- Job: give a rotary oil seal its running surface beside a main bearing of a robot joint, and pass the bearing's preload along the shaft.
- Shaft: 100 mm, ground to k5. The part turns with it, at up to 115°/s in both directions.
- One end presses on the inner ring of a 100 × 140 × 25 taper roller bearing. A nut or a shimmed circlip presses on the other. The space between them is 14.5 mm.
- Seal: 120 × 140 × 12, standing 2 to 14 mm from the bearing end.
- Axial load: 8 kN, constant.
- Gear oil on the bearing side. None may creep out along the shaft either.
- 6,000 a year.

There are two leak paths to close: under the seal's lip, and along the shaft.

The lip needs a hard, smooth track, so the ring is turned from 16MnCr5 tube, case hardened and ground to 120 mm. Its length is the full 14.5 mm, because both end faces carry the preload.

The bore is 100.05 mm, which slides over the k5 shaft. A groove 3.4 mm wide and 104 mm across holds an O-ring of 2.5 mm cord. About 2 mm is left between groove and shaft, so the cord is squeezed by 0.5 mm and closes the second path.

The groove is the weakest section, with 8 mm of wall. There 8 kN over 2,815 mm² gives 2.8 MPa, so strength decides nothing here. The corners have 0.5 mm lead-ins, which help the sleeve onto the shaft. For the seal they are too small: they take 1 mm off the diameter, where a lip for a 120 mm shaft usually asks for about 5.5 mm. So the seal is pushed on over a smooth, thin mounting cone that covers the sleeve's outer edge, or its lip may be cut or folded.

The part in OpenSCAD (millimetres):

```openscad
// Seal sleeve.

$fn = 240;

LEAD_IN = 0.5;
SHAFT_D = 100;
SLEEVE_D = 120;
SLEEVE_W = 14.5;

BORE_D = SHAFT_D + 0.05;
GROOVE_D = SHAFT_D + 4;
GROOVE_START = 6;
GROOVE_END = 9.4;

// The sleeve's section (radius, height), with a lead-in on each outer corner but the groove's.
module section() {
    outside = SLEEVE_D / 2;
    bore = BORE_D / 2;
    groove = GROOVE_D / 2;

    polygon([
        [outside - LEAD_IN, 0],
        [outside, LEAD_IN],
        [outside, SLEEVE_W - LEAD_IN],
        [outside - LEAD_IN, SLEEVE_W],
        [bore + LEAD_IN, SLEEVE_W],
        [bore, SLEEVE_W - LEAD_IN],
        [bore, GROOVE_END],
        [groove, GROOVE_END],
        [groove, GROOVE_START],
        [bore, GROOVE_START],
        [bore, LEAD_IN],
        [bore + LEAD_IN, 0]
    ]);
}

rotate_extrude()
    section();
```
